The battery of a small walking robot goes in from below, on a carrier that is loaded at the bench.

- Pack: a soft lithium pouch, 132 x 43 x 25 mm, 295 g. It may swell or vary by 1 mm in length. 1 mm rubber is to lie between it and any metal under it or at its ends.
- Two straps, 20 mm wide and 1.5 mm thick, go round pack and carrier, 64 mm apart.
- The body's floor is 2 mm thick, with an opening of 139 x 49 mm. M3 nuts sit 34 mm to each side of the opening's middle.
- The carrier must find its place by feel, and two screws hold it.
- Walking shakes it at about two steps a second.
- Needed: 10 a year.

Bending up the two ends of one sheet gives a floor, two end stops and a guide into the opening. The tray is cut by laser from 1.5 mm aluminium 5052-H32, bent and tumbled.

Between the walls it measures 132 + 1 + 2 x 1 = 135 mm: pack, play and rubber. Over the walls it is 138 mm, so it has 0.5 mm at each end of the opening. The walls are 45 mm wide and 18 mm high, and their rounded tips lead the tray in.

The floor is 58 mm wide, so it rests against the body for 4.5 mm along each side of the opening. An ear at each side takes it out to 84 mm overall, with a 3.4 mm hole for the M3 screw. Four slots of 2.5 x 22 mm let the straps pass close against the pack's sides, 46 mm over both, and so through the 49 mm opening.

The part in CadQuery (millimetres):

```python
"""Battery tray. Its two walls stop the pack lengthwise and pilot the tray in the bay; their round tips lead it in. z = 0 is its underside."""

import cadquery as cq

CLEAR = {2: 2.4, 2.5: 2.9, 3: 3.4}  # ISO 273, medium
BATTERY = (43, 132, 25)
BATTERY_PLAY = 1
PAD_T = 1
STRAP_W, STRAP_T, STRAP_PLAY, STRAP_PITCH = 20, 1.5, (1, 2), 64
TRAY_W, TRAY_T, TRAY_BEND, TRAY_R, TRAY_WALL = 58, 1.5, 1.5, 3, (45, 18)
TRAY_INSIDE = BATTERY[1] + BATTERY_PLAY + 2 * PAD_T
TRAY_SCREW_X, TRAY_EAR = 34, 16
TRAY_SCREWS = [(TRAY_SCREW_X, 0), (-TRAY_SCREW_X, 0)]


def channel(width, height, inside, thickness, radius):
    """A bent U that opens toward +z."""
    outer = (
        cq.Workplane("XY")
        .box(width, inside + 2 * thickness, height, centered=(True, True, False))
        .edges("|X and <Z")
        .fillet(radius + thickness)
    )
    inner = (
        cq.Workplane("XY", origin=(0, 0, thickness))
        .box(width, inside, height, centered=(True, True, False))
        .edges("|X and <Z")
        .fillet(radius)
    )
    return outer.cut(inner)


def tray_floor():
    """It is wider than the bay, and has an ear for each screw."""
    ears = cq.Workplane("XY").slot2D(2 * TRAY_SCREW_X + TRAY_EAR, TRAY_EAR).extrude(TRAY_T)
    return (
        cq.Workplane("XY")
        .rect(TRAY_W, TRAY_INSIDE - 2 * (TRAY_BEND + TRAY_T))
        .extrude(TRAY_T)
        .edges("|Z")
        .fillet(TRAY_R)
        .union(ears)
    )


def tray_cuts():
    screws = cq.Workplane("XY").pushPoints(TRAY_SCREWS).circle(CLEAR[3] / 2).extrude(TRAY_T)
    return (
        cq.Workplane("XY")
        .rarray(BATTERY[0] + STRAP_T, STRAP_PITCH, 2, 2)
        .rect(STRAP_T + STRAP_PLAY[0], STRAP_W + STRAP_PLAY[1])
        .extrude(TRAY_T)
        .edges("|Z")
        .fillet(0.5)
        .union(screws)
    )


tray = (
    channel(*TRAY_WALL, TRAY_INSIDE, TRAY_T, TRAY_BEND)
    .edges("|Y and >Z")
    .fillet(TRAY_R)
    .union(tray_floor())
    .cut(tray_cuts())
)

result = tray
```
